We need the upper section of the floor stand that carries an underwater robot arm. Heights are from the tank floor.

The section below ends at 576 mm in a socket of 216 mm bore, 6 deep. The head's neck begins at 872 mm with a spigot of 215.9 mm, 5 long. Bought V-band clamps close both joints. They grip ridges 246 mm across, with a 4 mm rim and a flank that falls 2.8 mm over 8 mm of radius. Their legs reach in to 233 mm diameter, within 10 mm of the joint face.

The arm puts up to 800 N m of bending on the section. The stand floods from the foot, and air must escape as it sinks. Divers will want places to screw on small fittings. Fresh water, 12.2 m deep. Two a year.

This is a tube with a clamp ridge at each end, so I turn it from thick 6061-T6 tube and drill it in a jig.

The body is 240 mm outside and 204 inside. Near the clamps it drops to 230, because the clamp legs need 233. That leaves a 13 mm wall, where 800 N m gives about 2 MPa. Strength does not set the wall; it gives stiffness and depth for holes.

The lower end has a 215.9 mm spigot, 5 long, and the upper end a 216 mm socket, 6 deep. The pilots centre the joints, and the faces meet before the spigots bottom.

Three rows of four plain 5.5 mm holes take fittings, once M6 threads are formed in them. The two lower rows are blind, 8 deep. The top row, at 777 mm, goes through and lets air out, so at least one of its holes must stay open. Air above that row stays trapped under the head, which I accept on a bolted stand.

The part in CadQuery (millimetres):

```python
"""Upper column."""

import cadquery as cq

EDGE = 0.5  # lead-in on turned edges
FIT = 0.025  # half the radial play of a pilot; the spigot's radius is smaller by twice this
UPPER_R = 120
COLUMN_BORE_R = 102
COLUMN_PILOT_R = 108
COLUMN_ROOT_R = 115
COLUMN_VEE_R = 123
MID_JOINT, TOP_JOINT = 576, 872

SPIGOT_R = COLUMN_PILOT_R - 2 * FIT
VEE_ROOT = 4 + (COLUMN_VEE_R - COLUMN_ROOT_R) * 0.35  # from the joint face to the root of a clamp joint's ridge

# Half section of (radius, height) points
UPPER_COLUMN = [
    # spigot
    (COLUMN_BORE_R, MID_JOINT - 5 + EDGE),
    (COLUMN_BORE_R + EDGE, MID_JOINT - 5),
    (SPIGOT_R - EDGE, MID_JOINT - 5),
    (SPIGOT_R, MID_JOINT - 5 + EDGE),
    (SPIGOT_R, MID_JOINT),
    (COLUMN_VEE_R - EDGE, MID_JOINT),
    (COLUMN_VEE_R, MID_JOINT + EDGE),
    (COLUMN_VEE_R, MID_JOINT + 4),
    (COLUMN_ROOT_R, MID_JOINT + VEE_ROOT),
    # barrel
    (COLUMN_ROOT_R, MID_JOINT + 14),
    (UPPER_R - EDGE, MID_JOINT + 14),
    (UPPER_R, MID_JOINT + 14 + EDGE),
    (UPPER_R, TOP_JOINT - 14 - EDGE),
    (UPPER_R - EDGE, TOP_JOINT - 14),
    (COLUMN_ROOT_R, TOP_JOINT - 14),
    # socket
    (COLUMN_ROOT_R, TOP_JOINT - VEE_ROOT),
    (COLUMN_VEE_R, TOP_JOINT - 4),
    (COLUMN_VEE_R, TOP_JOINT - EDGE),
    (COLUMN_VEE_R - EDGE, TOP_JOINT),
    (COLUMN_PILOT_R + EDGE, TOP_JOINT),
    (COLUMN_PILOT_R, TOP_JOINT - EDGE),
    (COLUMN_PILOT_R, TOP_JOINT - 6),
    (COLUMN_BORE_R + EDGE, TOP_JOINT - 6),
    (COLUMN_BORE_R, TOP_JOINT - 6 - EDGE),
]

column = cq.Workplane("XZ").polyline(UPPER_COLUMN).close().revolve(360, (0, 0), (0, 1))

for z, depth in ((MID_JOINT + 75, 8), (MID_JOINT + 95, 8), (TOP_JOINT - 95, UPPER_R - COLUMN_BORE_R + 1)):
    # mounting points for fittings; the top row goes through, and vents the column
    drill = cq.Workplane("YZ", origin=(UPPER_R - depth, 0, z)).circle(5.5 / 2).extrude(depth + 1)
    for k in range(4):
        column = column.cut(drill.rotate((0, 0, 0), (0, 0, 1), 45 + 90 * k))

result = column
```
